The 12 V output stage of a power supply gives off 9 W on the underside of its board, and the steel floor below is the way out for that heat. Please bridge the gap.

The floor is 3.2 mm below the board. The parts are up to 2.5 mm high, of mixed heights, and must not be pushed off their solder. With x from the front panel and y from the left side, in millimetres, they spread over x −193 to −165 and y 31 to 81. A steel standoff, 5.4 across, stands in that field at x −190, y 78.5. An insulating film begins at x −164.

The board is screwed down on top by hand, once. We need 200,000 a year.

Parts of mixed height call for something that flows round them, so the pad is very soft filled silicone of 3 W/mK. A hard pad would touch only the tallest parts and load their joints.

It is 3 mm thick. That leaves 0.2 mm under the bare board, so the parts sink in. The silicone that they displace fills this gap and bulges out at the edges.

The outline is 28.5 x 50 mm, with an 8 mm square taken out of one corner, more than 2 mm clear of the standoff. This leaves 1,360 mm². If the heat spread over all of it, the drop would be 9 × 0.003/(3 × 0.00136) = 6.6 K. The parts cover less than that, so the real rise must be measured.

A steel-rule die cuts it from sheet, with 1.5 mm corners.

The part in CadQuery (millimetres):

```python
"""Gap pad."""

import cadquery as cq

GAP_PAD, GAP_PAD_T = [(-193, 31), (-164.5, 31), (-164.5, 81), (-185, 81), (-185, 73), (-193, 73)], 3  # under the 62.5 A parts

pad = (
    cq.Workplane("XY")
    .polyline(GAP_PAD)
    .close()
    .extrude(GAP_PAD_T)
    .edges("|Z")
    .fillet(1.5)
)

result = pad
```
